- Drives a steering rack from a servo's output shaft; supplied loose and fitted by a repairer with a screwdriver.
- Datum: the shaft's tip, on its axis; sizes in mm.
- Shaft: 20-tooth spline, 4.8 over the tips, 4.4 at the roots, 3.5 long, with a 1.7 pilot 5 deep. The servo's housing lies 3.6 below the tip.
- Screw 2 x 5 with a washer 5 across and 0.3 thick.
- Rack: module 0.8, 20° pressure angle, from 2.4 below the tip to 0.6 above; datum line 10.0 from the axis. Half a turn must move it about 30.
- Rack force up to 13.5 N.
- With the shaft held at centre, the rack must be settable to within 0.5.
- It should stay on the shaft before the screw is in.
- 300,000 a year, for indoor use.

Thirty millimetres in half a turn at module 0.8 means 24 teeth. That also solves the setting: spline steps of 18° against tooth steps of 15° combine to 3°, or 0.5 mm of rack, so the error is at most 0.25.

The rack's line lies 0.4 outside the 9.6 pitch radius. A shift of 0.43 moves the teeth out to suit and leaves about 0.04 of backlash. Tips of 21.6 and roots of 18.0 each clear the rack by 0.2.

Acetal runs well without grease, and 13.5 N is light for these teeth. It is injection moulded, with recesses on both faces that leave a 1.5 web between rim and hub, so thick sections don't sink. The 3.5 face covers the whole rack.

The socket is 3.1 deep, and its 0.8 floor rests on the shaft's end under the washer. The hub ends 0.5 above the housing. Every fifth socket tooth is 0.05 tight, so the pinion holds until it is screwed.

CAD program (build123d, mm):

```python
"""Pinion. Its outer face, under the washer, lies on z = 0, and z runs toward the servo; the shaft's tip is at z = 0.8."""

import math
from build123d import *

INNER_R = 0.3
EDGE_R = 0.3
TIP_CHAMFER = 0.1
LEAD_IN = 0.3
PRESSURE_ANGLE = 20
PINION_ROUND = 0.35
SNUG = 0.01
SPLINE_D, SPLINE_ROOT_D, SPLINE_TEETH = 4.8, 4.4, 20  # the 20-tooth spline of the 9 g servo class
SPLINE_RELIEF = 0.01
PINION_MODULE, PINION_TEETH, PINION_SHIFT = 0.8, 24, 0.43
PINION_TIP_D, PINION_ROOT_D = 21.6, 18.0
PINION_RIM_D, PINION_HUB_D, PINION_HOLE_D = 14.6, 8.8, 2.2
PINION_FACE, PINION_WEB, PINION_HUB_L, SOCKET_L = 3.5, 1.5, 3.9, 3.1
SOCKET_GRIP, GRIP_EVERY = 0.05, 5  # every fifth tooth of the socket is so much tight on the spline
UP = (Align.CENTER, Align.CENTER, Align.MIN)
DOWN = (Align.CENTER, Align.CENTER, Align.MAX)


def level(z):
    return Plane.XY.offset(z)


def polar(r, angle):
    return (r * math.cos(math.radians(angle)), r * math.sin(math.radians(angle)))


def ring_recess(z, r_in, r_out, depth):
    """The section of a ring-shaped recess with sloping sides, from z to z + depth."""
    slope = abs(depth) * math.tan(math.radians(5))
    with BuildSketch(Plane.XZ) as section:
        with BuildLine():
            Polyline((r_in, z), (r_out, z), (r_out - slope, z + depth), (r_in + slope, z + depth), close=True)
        make_face()
        fillet(section.vertices().filter_by(lambda v: abs(v.Y - z - depth) < 0.01), INNER_R)
    return section.sketch


def spur_outline(z, module, teeth, shift, tip_d, root_d, root_round=PINION_ROUND, gap_on_x=False):
    """Involute teeth with round roots. A tooth, or else a gap, lies on +x."""
    alpha = math.radians(PRESSURE_ANGLE)
    base_r, tip_r, root_r = module * teeth / 2 * math.cos(alpha), tip_d / 2, root_d / 2
    involute = lambda a: math.tan(a) - a
    thickness = math.pi / 2 + 2 * shift * math.tan(alpha)
    half = lambda r: math.degrees(thickness / teeth + involute(alpha) - involute(math.acos(min(base_r / r, 1))))
    foot_r = root_r + root_round * module
    start = max(base_r, foot_r)
    radii = [start + (tip_r - start) * f for f in (0, 0.1, 0.35, 0.65, 1)]
    pitch = 360 / teeth
    edges = []
    for k in range(teeth):
        middle = (k + gap_on_x / 2) * pitch
        for side in (-1, 1):
            edges.append(Edge.make_spline([Vector(polar(r, middle + side * half(r))) for r in radii]))
            if foot_r < base_r:
                edges.append(Edge.make_line(polar(foot_r, middle + side * half(foot_r)), polar(base_r, middle + side * half(foot_r))))
        edges.append(Edge.make_three_point_arc(*(polar(tip_r, middle + side * half(tip_r)) for side in (-1, 0, 1))))
        edges.append(Edge.make_three_point_arc(polar(foot_r, middle + half(foot_r)), polar(root_r, middle + pitch / 2), polar(foot_r, middle + pitch - half(foot_r))))
    with BuildSketch(level(z)) as outline:
        make_face(edges)
    return outline.sketch


def serrations(z, teeth, root_d, tip_d, grip=0.0):
    """With grip, every few grooves are so much smaller in diameter."""
    groove = ((tip_d, 0.12), (root_d, 0.4), (root_d, 0.6), (tip_d, 0.88))
    with BuildSketch(level(z)) as outline:
        Polygon(*(polar((d if k % GRIP_EVERY else d - grip) / 2, (k + f) * 360 / teeth) for k in range(teeth) for d, f in groove), align=None)
    return outline.sketch


def spline_outline(z, play=0.0, grip=0.0):
    """The serrations of the output shaft, 0.01 under their nominal diameters, and of the pinion's socket."""
    return serrations(z, SPLINE_TEETH, SPLINE_ROOT_D - SPLINE_RELIEF + play, SPLINE_D - SPLINE_RELIEF + play, grip)


recess = (PINION_FACE - PINION_WEB) / 2
floor = PINION_HUB_L - SOCKET_L
with BuildPart() as gear:
    extrude(spur_outline(0, PINION_MODULE, PINION_TEETH, PINION_SHIFT, PINION_TIP_D, PINION_ROOT_D), PINION_FACE, dir=(0, 0, 1))
    revolve(ring_recess(PINION_FACE, PINION_HUB_D / 2, PINION_RIM_D / 2, -recess), Axis.Z, mode=Mode.SUBTRACT)
    revolve(ring_recess(0, PINION_HUB_D / 2, PINION_RIM_D / 2, recess), Axis.Z, mode=Mode.SUBTRACT)
    with BuildSketch(level(PINION_FACE)):
        Circle(PINION_HUB_D / 2)
    extrude(amount=PINION_HUB_L - PINION_FACE, taper=5)
    fillet(gear.edges().group_by(Axis.Z)[-1], EDGE_R)
    # The socket matches the servo's 20-tooth spline, which four tight teeth grip; its floor rests on the shaft's end
    extrude(spline_outline(floor, SNUG, SOCKET_GRIP + SNUG), SOCKET_L, mode=Mode.SUBTRACT)
    with Locations((0, 0, PINION_HUB_L)):
        Cone(SPLINE_D / 2 - LEAD_IN, SPLINE_D / 2 + TIP_CHAMFER, LEAD_IN + TIP_CHAMFER, align=DOWN, mode=Mode.SUBTRACT)
    Cylinder(PINION_HOLE_D / 2, floor, align=UP, mode=Mode.SUBTRACT)

result = gear.part
```
